Where a lift's mast column stands in its folded base channel, a gap remains between the column's front face and the channel's front wall. It is nominally 1.5 mm, and folding tolerances make it 1 to 2 mm. Fill it at each of the two columns, 100 places a year. Two M10 bolts cross the gap, one 25 mm above the other; the lower is 32 mm above the channel's floor, whose inside bend radius is 8 mm. The channel wall ends 25 mm to one side of the bolts. The clamped joint passes on about 0.6 kN of upward belt pull, indoors and dry.

Without a filler, the bolts would bend the channel wall inwards before they clamped the column. A flat plate does the job. It is laser-cut from DC01 sheet in 1, 1.5 or 2 mm, and the fitter picks the one that suits; 1.5 mm is the nominal piece.

It measures 40 x 70 mm with 3 mm corner radii. Centred on the bolts, its lower edge lies 9.5 mm above the channel's floor, just clear of the 8 mm bend, and its side stays 5 mm inside the wall's end. Two 11 mm holes take the M10 bolts, so the piece cannot fall out or turn. Zinc plating protects it without the thickness of a paint film, which would upset the choice of shim.

The model, in FreeCAD:

```python
"""Tie shim, lying flat about the middle between its bolts; Y points up in the lift.

TIE_BOLT_Z counts from the ground, which is 68 mm below the channel's floor.
"""

import FreeCAD as App
import Part
from FreeCAD import Vector

CLEAR = {2.5: 2.9, 3: 3.4, 4: 4.5, 5: 5.5, 6: 6.6, 8: 9, 10: 11, 12: 13.5}  # clearance holes, ISO 273 medium
TIE_BOLT_Z = (100, 125)
SHIM_T, TIE_SHIM = 1.5, (40, 70)
Z = Vector(0, 0, 1)


def holes(points, way, d, depth):
    """Plain holes from their mouths along way."""
    return [Part.makeCylinder(d / 2, depth, p, way) for p in points]


def about(size, middle=0):
    return middle - size / 2, middle + size / 2


# Fills the play in front of a mast column, and is picked from 1, 1.5 or 2 to suit
width, height = TIE_SHIM
part = Part.makeBox(width, height, SHIM_T, Vector(-width / 2, -height / 2, 0))
corners = [e for e in part.Edges if e.BoundBox.ZLength > SHIM_T / 2]
part = part.makeFillet(3, corners)
part = part.cut(holes([Vector(0, z, 0) for z in about(TIE_BOLT_Z[1] - TIE_BOLT_Z[0])], Z, CLEAR[10], SHIM_T))

result = part
Part.show(result)
```
